A small motor, or a hand crank, winds the closing spring of a circuit breaker through this wheel. A catch then holds the wound spring, and the motor must not be able to push against it.

Seen from the front, with the spring relaxed:

- Pinion: 17 teeth, module 2, 12 mm wide, 80 mm from the wheel's axis at 245°.
- Shaft end: hexagon 15.45 mm across flats and 17.8 mm long, with a shoulder in front and a clamping bolt with a 22 mm washer behind.
- Spring post: an M12 x 1 stud 25 mm straight above the axis. Its hexagon, 20.6 mm across flats, seats on the wheel's rear face. The spring loads it with up to 2.5 kN (estimate), 23 mm behind that face.
- The wheel winds clockwise. The pinion must run free from 184° of turn, 4° past dead centre, and still at 188°, where the catch holds the wheel.
- Torque 56 N m, 100 N m peak; 10,000 windings.
- 500 a year.

With module 2 and 80 mm between centres, a 17-tooth pinion needs a wheel of 63 teeth. It is turned and hobbed from 42CrMo4, and the hexagon is broached. Nitriding then hardens the teeth without a quench that would warp them.

Four teeth are milled away, with their centres from 65° to 82° when the post is upright. The pinion loses its grip 4° past dead centre, so neither motor nor crank can load the catch.

The rim is 10 mm wide. At peak torque a tooth takes 100,000 / 63 = 1,590 N and bends at 1,590 / (10 x 2 x 0.42) = 190 N/mm².

A hub on the rear face, 8 mm long, stretches the hexagon's seat to 18 mm. It is 25 mm across, because the corners of the post's hexagon come within 13.1 mm of the axis and leave it 0.6 mm. The post screws straight into the wheel, which thus serves as the spring's crank.

The part in CadQuery (millimetres):

```python
"""Charging wheel. Its last tooth leaves the pinion 4 degrees past dead centre, so that neither motor nor crank can load the catch."""

from math import acos, cos, degrees, pi, radians, sin, sqrt, tan
import cadquery as cq


def polar(radius, angle):
    return (radius * cos(radians(angle)), radius * sin(radians(angle)))


WHEEL_WIDE = 10
WHEEL_HUB = (25, 8)
MODULE, WHEEL_TEETH, MESH_ANGLE = 2, 63, 65
GAP_TEETH = 4
WHEEL_HEX = 15.5
THROW = 25
CLOSING_PIN = polar(THROW, 90)


def gear(teeth):
    """Involute teeth of 20 degrees with 0.1 of backlash; one tooth lies on the x axis."""
    pitch = MODULE * teeth / 2
    base, root, tip = pitch * cos(radians(20)), pitch - 1.25 * MODULE, pitch + MODULE

    def involute(r):
        return tan(acos(base / r)) - acos(base / r)

    def half(r):
        return degrees((pi * MODULE / 2 - 0.1) / (2 * pitch) + involute(pitch) - involute(r))

    def at(r, side, tooth):
        return polar(r, 360 * tooth / teeth + side * half(r))

    outline = cq.Workplane("XY").moveTo(*at(root, -1, 0))
    for k in range(teeth):
        if k > 0:
            outline = outline.lineTo(*at(root, -1, k))
        outline = (
            outline
            .threePointArc(at(pitch, -1, k), at(tip, -1, k))
            .threePointArc(at(tip, 0, k), at(tip, 1, k))
            .threePointArc(at(pitch, 1, k), at(root, 1, k))
        )
    return outline.close()


def tooth_gap():
    """What is milled off the wheel's rim."""
    step, pitch = 360 / WHEEL_TEETH, MODULE * WHEEL_TEETH / 2
    inner, outer = pitch - 1.3 * MODULE, pitch + 2 * MODULE
    start, end = MESH_ANGLE - step / 2, MESH_ANGLE + (GAP_TEETH - 0.5) * step
    middle = (start + end) / 2
    return (
        cq.Workplane("XY")
        .moveTo(*polar(inner, start))
        .lineTo(*polar(outer, start))
        .threePointArc(polar(outer, middle), polar(outer, end))
        .lineTo(*polar(inner, end))
        .threePointArc(polar(inner, middle), polar(inner, start))
        .close()
    )


wheel = (
    gear(WHEEL_TEETH)
    .extrude(WHEEL_WIDE)
    .rotate((0, 0, 0), (0, 0, 1), MESH_ANGLE)
    .cut(tooth_gap().extrude(WHEEL_WIDE))
    .union(cq.Workplane("XY").circle(WHEEL_HUB[0] / 2).extrude(-WHEEL_HUB[1]))
    .cut(cq.Workplane("XY").polygon(6, 2 * WHEEL_HEX / sqrt(3)).extrude(WHEEL_WIDE, both=True))
    .cut(cq.Workplane("XY").moveTo(*CLOSING_PIN).circle(12 / 2).extrude(WHEEL_WIDE))
)

result = wheel
```
